- Closes the top of a humanoid's torso and carries the servo that turns the head. Datum: the head's pan axis at the deck's underside.
- Pan servo, hung below: M2.5 tab holes 12.5 mm to each side, 11 and 31 mm behind. Its 22 mm horn comes up on the axis.
- Side walls' flanges: M3 nuts 44 and 64 mm to each side, 28 mm behind.
- Back plate's tabs: M3 nuts 22 mm to each side, 51 mm behind.
- Three 3 mm leads must rise to the head somewhere between 40 and 56 mm behind the axis, and swing as it pans ±120°.
- The turning neck starts 6 mm above the datum; the arms start 76 mm to each side.
- Load: 2.83 N m if the head is blocked.
- One per robot, 12 a year.

All the mating faces lie in one plane, so the deck stays flat: 2 mm aluminium 5052-H32, straight from the laser with no folds. With the servo's button heads on top it stands about 3.4 mm high, under the neck's 6 mm.

It is 145 mm wide, inside the arms' 152. The main area starts just behind the pan axis, and only a 32 mm wide tongue runs forward to 16 mm, leaving 4.5 mm of metal round the horn's 23 mm hole. That hole lets the servo come up from below with its horn on.

Six M3 screws tie the deck to both walls and to the back plate, so it also keeps the torso square. The blocked head's torque is small at that spread: the outer screws alone, 128 mm apart, would take 2830 / 128 = 22 N each.

The leads share one window of 26 × 14 mm with rounded corners, which takes a rubber edging.

The part in build123d (millimetres):

```python
"""Shoulder deck."""

from build123d import *

thick = 2
through = 150
m25_hole = 2.7
m3_hole = 3.2
lug_rows = (11, 31)
lug_half = 12.5
horn_pass_d = 23
torso_half = 70.5
deck_screws_x, deck_screw_y, deck_back = (44, 64), 28, 60
back_screw_x, back_screw_y = 22, 51
neck_lead_window = (-13, 13, 41, 55, 5)


def rounded(points):
    """A polygon whose corners (x, y, radius) are rounded."""
    with BuildSketch() as sketch:
        Polygon(*[p[:2] for p in points], align=None)
        for x, y, radius in (p for p in points if len(p) > 2):
            fillet(sketch.vertices().sort_by_distance((x, y, 0))[0], radius)
    return sketch.sketch


def both_sides(half):
    """The corners of an outline that is symmetric about x = 0."""
    return half + [(-p[0], *p[1:]) for p in reversed(half)]


def box(x0, x1, y0, y1, radius=0):
    return rounded([(x, y, radius) if radius else (x, y) for x, y in ((x0, y0), (x1, y0), (x1, y1), (x0, y1))])


def holes(d, spots):
    with BuildSketch() as sketch:
        with Locations(*spots):
            Circle(d / 2)
    return sketch.sketch


CUT = dict(amount=through, both=True, mode=Mode.SUBTRACT)
lug_spots = [(across, row) for row in lug_rows for across in (-lug_half, lug_half)]


def deck_screw_spots():
    return [(side * x, y) for side in (-1, 1) for x, y in [(x, deck_screw_y) for x in deck_screws_x] + [(back_screw_x, back_screw_y)]]


half, tongue = torso_half + thick, 16
with BuildPart() as deck:
    extrude(rounded(both_sides([(tongue, -tongue, 8), (tongue, 1, 3), (half, 1, 3), (half, deck_back, 5)])), amount=thick)
    extrude(holes(horn_pass_d, [(0, 0)]), **CUT)
    extrude(holes(m25_hole, lug_spots), **CUT)
    extrude(holes(m3_hole, deck_screw_spots()), **CUT)
    extrude(box(*neck_lead_window), **CUT)

result = deck.part
```
